Inside a hollow spindle shaft, disc springs pull a collet shut through the rod to be designed. It turns with the shaft at 300,000 rpm, so balance is critical. z runs rearwards from the shaft's nose.
- Shaft: hexagon socket, 4.2 mm across flats, z 28.25 to 31.75; 5.2 mm bore to z 78.75; 10.2 mm bore behind. The rod goes in from the rear.
- Collet: female M4 × 0.5 thread, 7 mm deep from its rear face at z 28. It is tightened from the front with 0.6 N m.
- Shim and springs: 5.215 mm bore, 10 mm outside, z 78.75 to 105.75 when clamped. The last disc bears on its outer rim with 920 N, or about 1,300 N at release.
- A push rod waits at z 110.15, must stay 0.4 mm clear, and moves the part 0.6 mm forwards at standstill.
- An empty collet lets it move 0.25 mm back.
- 1.5 million strokes; 1,500 a year.

At this speed the fit in the shaft counts for more than strength. The rod weighs about 15 g, and 0.002 mm off centre gives 0.015 kg × 0.000002 m × (31,416 rad/s)² = 30 N. So shank and head are ground 0.004 mm under the 5.2 and 10.2 mm bores.

It is 420 stainless, turned, milled for the hexagon, hardened and ground. The 4.05 mm hexagon keeps the rod from turning while the collet is tightened. At 7 mm it is twice as long as its socket and fills it throughout the stroke. Its corners measure 4.7 mm, so it passes the 5.2 mm bore from the rear.

The weakest section is the 3.3 mm relief behind the thread: 920 N / 8.55 mm² = 108 MPa, to which tightening the collet adds.

The head is 10.196 mm across, so it supports the last disc right out to its rim. It is 4 mm long and ends at z 109.75, which leaves the push rod its 0.4 mm.

The part in CadQuery (millimetres):

```python
"""Drawbar, built rearwards from its front end, which lies 22 mm behind the shaft's nose (z 22 in the brief).

Sizes ending in _Z are measured from a plane 9 mm behind the nose: add 9 for the brief's z.
"""

import math

import cadquery as cq

ROTOR_FIT = 0.004  # what slides in the shaft is ground to its measured bore, so that the rotor keeps its balance
NOSE_Z = -9
COLLET_L = 28
DRAW_THREAD = 4
DRAW_THREAD_L = 6
DRAW_RELIEF_D = 3.3
DRAW_RELIEF_W = 1.3
DRAW_HEX = 4.05
DRAW_HEX_L = 7
DRAWBAR_BORE, DRAW_HEAD_L, SPRING_BORE = 5.2, 4, 10.2
DRAWBAR_D, DRAW_HEAD_D = DRAWBAR_BORE - ROTOR_FIT, SPRING_BORE - ROTOR_FIT
SPRING_SEAT_Z, SPRING_SHIM_T = 69.75, 1.5  # the shim is ground to suit each stack, 0.4 to 3.1, for a pull of 920 N
STACK_Z, STACK_L = SPRING_SEAT_Z + SPRING_SHIM_T, 25.5  # 27 when free
DRAWBAR_Z = NOSE_Z + COLLET_L - DRAW_THREAD_L
DRAWBAR_L = STACK_Z + STACK_L + DRAW_HEAD_L - DRAWBAR_Z

bar = (
    cq.Workplane("XY")
    .circle(DRAW_THREAD / 2)
    .extrude(DRAW_THREAD_L - DRAW_RELIEF_W)
    .faces(">Z").workplane()
    .circle(DRAW_RELIEF_D / 2)
    .extrude(DRAW_RELIEF_W)
    .copyWorkplane(cq.Workplane("XY", origin=(0, 0, DRAW_THREAD_L)))
    .polygon(6, DRAW_HEX / math.cos(math.pi / 6))
    .extrude(DRAW_HEX_L)
    .faces(">Z").workplane()
    .circle(DRAWBAR_D / 2)
    .extrude(DRAWBAR_L - DRAW_HEAD_L - DRAW_HEX_L - DRAW_THREAD_L)
    .faces(">Z").workplane()
    .circle(DRAW_HEAD_D / 2)
    .extrude(DRAW_HEAD_L)
    .faces("<Z or >Z").edges()
    .chamfer(0.4)
)

result = bar
```
